Loose scale has to be blown across the top of a press tool's anvil plate, and this piece holds the air nozzle that does it. It sits against the anvil plate's upright edge, which is 42 mm wide and ends 28 mm above the press axis, with two M4 threads 24 mm apart, centred and 2 mm below the axis. The nozzle is a push-in fitting with an M6 thread 5 mm long and a hexagon 15 mm across corners, level and 35 mm above the axis, and its hose may tug with 20 N, 17 mm out from the seat; the place is oily, and ten are needed a year.

A flat plate does this job without a bend, since the fitting can screw straight through it and blow over the edge. Stainless steel 304 needs no coat, so the small thread stays clean. It is laser-cut and then tapped.

The plate is 40 mm wide, just inside the 42 mm edge, and 54 mm high. It ends 9 mm above the nozzle's centre, so the whole hexagon has a seat, and 8 mm below the centres of the two 4.5 mm screw holes.

At 3 mm it holds three turns of M6, enough for a light fitting and its hose. A tug straight outward bends the plate most, at its screws: 20 x 37 / (31 x 3² / 6) = 16 MPa, so strength is no concern.

The fitting's tip stands 2 mm through the plate. Its underside is 4 mm above the anvil plate's top, so the jet is not masked.

The part in CadQuery (millimetres):

```python
"""Nozzle plate, drawn lying flat: y is the height from the press axis, and z = 0 is the face that lies on the anvil plate's edge."""

import cadquery as cq

NOZZLE_T, NOZZLE_W, NOZZLE_BOTTOM, NOZZLE_TOP, NOZZLE_Z, NOZZLE_SCREW = 3, 40, -10, 44, 35, (12, -2)
CLEARANCE = {4: 4.5, 5: 5.5, 6: 6.6, 8: 9, 10: 11, 12: 13.5}
NOZZLE_TAP = 6  # blow fitting


def pairs(points):
    """Each point of the flat plate, here x and y, and its mirror image across x = 0."""
    return [(s * x, z) for x, z in points for s in (-1, 1)]


plate = (
    cq.Workplane("XY")
    .center(0, (NOZZLE_TOP + NOZZLE_BOTTOM) / 2)
    .rect(NOZZLE_W, NOZZLE_TOP - NOZZLE_BOTTOM)
    .extrude(NOZZLE_T)
    .edges("|Z")
    .fillet(3)
    .faces(">Z")
    .workplane(origin=(0, 0, 0))
    .pushPoints(pairs([NOZZLE_SCREW]))
    .hole(CLEARANCE[4])
    .faces(">Z")
    .workplane(origin=(0, NOZZLE_Z, 0))
    .hole(NOZZLE_TAP)
)

result = plate
```
